Four lamps on a circuit board must show as dots in the sloping skin of a litter box. Taking the first lamp as origin, in mm, they sit at (0, 0), (19.5, 2), (40, 7) and (57.5, 12.5). Above the board, the light should come out at 15, 20.4, 23.7 and 24.4. The skin's holes are 4.5 across, and those in a carrier plate, which lies from 4 to 6 above the board, 4.6. The lamps need 2 mm of height. Everything goes in from behind, and the board closes it. Indoor use, 30,000 products a year with one set each.

Four loose rods would mean four small pieces to place, so I join them by a bar. Clear polycarbonate carries the light, and one injection moulding makes the set. A dark tint won't do: one that halves the light every 3 mm would leave under 1% of it after the longest way, 22.2 mm.

The rods are 3.8 mm at the tip and widen slightly toward the lamps, for draft. Each ends at its own height in the skin. The bar, 6.4 wide and 1.8 thick, follows the bent row of lamps just behind the carrier, which it can't pass. Two short feet of 2.5 mm stand between the lamps and end 0.1 above the board. So the set is trapped without a screw. That 0.1 of play sets the bar's thickness: a bar of 2 would lie 2 above the board only while it touches the carrier, and 1.9 when its feet stand on the board, too low for the lamps' 2 mm. Under a bar of 1.8 the lamps have at least 2.1.

The bar carries light too, and some will leak from one dot to the next. The lamps are 18 to 21 mm apart and sit right under their rods, so I accept that and check it on first samples. The gate is at the bar's end, away from the visible tips.

The model, in build123d:

```python
"""Light guide. Four light pipes on one bar, which stands on the board between the lamps.
The first lamp is at x = -79, y = -17.5, and the board's face at z = -25; z runs toward the skin."""

import math
from build123d import *

DRAFT, FINE_DRAFT = 1, 0.6  # degrees: feet; rods
LIGHT_D, LIGHTS = 4, [(-79, -17.5, -10), (-59.5, -15.5, -4.6), (-39, -10.5, -1.3), (-21.5, -5, -0.6)]
CARRIER_Z, CARRIER_T, PANEL_BOARD_Z = -19, 2, -25


def tan(angle):
    return math.tan(math.radians(angle))


def peg(d, root, tip, draft=DRAFT):
    """A drafted round post along z, d across at its tip."""
    return Solid.make_cone(d / 2 + abs(tip - root) * tan(draft), d / 2, abs(tip - root), Plane((0, 0, root), x_dir=(1, 0, 0), z_dir=(0, 0, tip - root)))


under = CARRIER_Z - CARRIER_T
with BuildPart() as guide:
    with BuildSketch(Plane.XY.offset(under)):
        for (x0, y0, _), (x1, y1, _) in zip(LIGHTS, LIGHTS[1:]):
            SlotCenterPoint(((x0 + x1) / 2, (y0 + y1) / 2), (x1, y1), LIGHT_D + 2.4)
    extrude(amount=-1.8)  # leaves the lamps 2.1 when the feet stand on the board
    add([Pos(x, y, 0) * peg(LIGHT_D - 0.2, under - 1, face, FINE_DRAFT) for x, y, face in LIGHTS])
    add([Pos((a[0] + b[0]) / 2, (a[1] + b[1]) / 2, 0) * peg(2.5, under - 1, PANEL_BOARD_Z + 0.1) for a, b in (LIGHTS[:2], LIGHTS[2:])])

result = guide.part
```
